A clear dial shows its hub and the end of its shaft in the middle. A coloured cap should hide them and stay on when fingers pick at it.

Sizes in mm on the dial's axis, z = 0 at the timer's face, forward positive:
- The dial is polycarbonate, with its front at z 9.3.
- It has a round recess of diameter 10.7, floor at z 8.7.
- From there a hole of diameter 1.7 leads to z 7.4, where it opens into the shaft's bore, 6.1 across with a flat.
- The shaft, fitted later, ends at z 6.0.
- Nothing may stand more than 12 in front of the face.
- The cap goes on before the dial is fitted, so the bore is open from behind.
- No glue: it would mark the clear dial.
- 100,000 a year.

With the bore open from behind and glue ruled out, the cap gets a stem that is staked inside the dial. ABS softens at a lower temperature than the polycarbonate round it, so heat forms the head without harming the dial.

The stem is 1.5 mm thick, 0.1 mm clear a side in its hole. Its head is 2.5 mm across, which catches 0.4 mm all round, and 0.9 mm high. That leaves 0.5 mm to the end of the shaft.

The program draws the cap as staked. The mould makes a plain stem, 1.5 mm thick and 3.8 mm long from the back of the disc, so that it passes the hole: 1.3 mm stays in the hole, and the other 2.5 mm fills the head (2.5 × 1.5² / 2.5² = 0.9 mm high).

The disc is 10.5 mm across, 0.1 mm clear a side in the recess, and 1.1 mm thick. It stands 0.5 mm proud of the dial, to z 9.8, with a 0.25 mm round on its edge that gives a fingernail little to catch. It is injection moulded, gated at the back edge of the disc, where the recess hides the mark.

CAD program (OpenSCAD, mm):

```openscad
// Hub cap.

$fn = 96;

cap_d = 10.5;
cap_z = 8.7;
cap_t = 1.1;
cap_r = 0.25;  // fillet of the top edge
bore_end_z = 7.4;
stem_d = 1.5;
stem_head = 2.5;
stem_head_h = 0.9;

// Half section of the cap, with its top outer edge rounded
module cap_profile() {
    arc_steps = 24;
    polygon(concat(
        [[0, 0], [cap_d / 2, 0]],
        [for (i = [0 : arc_steps])
            let (a = 90 * i / arc_steps)
            [cap_d / 2 - cap_r + cap_r * cos(a), cap_t - cap_r + cap_r * sin(a)]],
        [[0, cap_t]]
    ));
}

// stem, staked inside the dial's bore
module stem() {
    eps = 0.01;
    translate([0, 0, bore_end_z - eps])
        cylinder(d = stem_d, h = cap_z - bore_end_z + 2 * eps);
    translate([0, 0, bore_end_z - stem_head_h])
        cylinder(d = stem_head, h = stem_head_h);
}

union() {
    translate([0, 0, cap_z])
        rotate_extrude()
            cap_profile();
    stem();
}
```
